Background: the brushes of a small instrument motor are inspected through an opening near its rear end. A removable cover closes that opening. Distances are measured rearward from the housing's shoulder.

Requirements:
- It sits on a steel skirt of 18.33 mm diameter, from 0 to 5.2 mm, and holds there without rattling.
- It passes over a flange of 18.25 mm diameter, from 8.2 to 8.8 mm.
- A screwed ring, 20 mm across, has its front face at 8.8 mm. The ring must tighten on the flange and not on the cover.
- A fixed lead bushing, 4.5 mm in diameter, stands out radially at 5.7 mm. The cover must come off to the rear with the bushing and leads in place.
- It stays within the 20 mm body diameter.
- It comes off by hand, many times, and remains presentable.
- 5,000 a year, for dry rooms.

The cover carries no load, but it must grip, slide off and look good. Drawn brass tube springs well and polishes, so the part is bored and parted from tube, then polished and chromium plated.

It is 19 mm outside and 18.3 mm inside, a wall of 0.35 mm. The bore is 0.03 mm smaller than the skirt. A slot 4.6 mm wide runs in from the front edge. It lets that end spring open over the skirt, and it also lets the cover slide back past the bushing.

The slot ends in a half-round at 8 mm. With a length of 8.7 mm, a band of 0.7 mm keeps the rear edge closed. That length also leaves 0.1 mm to the ring, so the ring tightens on the flange and only stops the cover from sliding off.

The part in CadQuery (millimetres):

```python
"""Cover."""

import cadquery as cq

HOUSING_END = 32.3
COVER_END = 41.1
COVER_D, COVER_WALL = 19, 0.35
COVER_BORE = COVER_D - 2 * COVER_WALL
COVER_GAP = 0.1
COVER_L = COVER_END - COVER_GAP - HOUSING_END
BUSHING_AT = 38
BUSHING_D = 4.5
BUSHING_WAY = BUSHING_D + 0.1  # width of the slot

cover = cq.Workplane("XY").circle(COVER_D / 2).circle(COVER_BORE / 2).extrude(COVER_L)

# The slot lets it slide past the bushing
slot = (
    cq.Workplane("YZ")
    .slot2D(2 * (BUSHING_AT - HOUSING_END) + BUSHING_WAY, BUSHING_WAY, 90)
    .extrude(COVER_D)
)

result = cover.cut(slot)
```
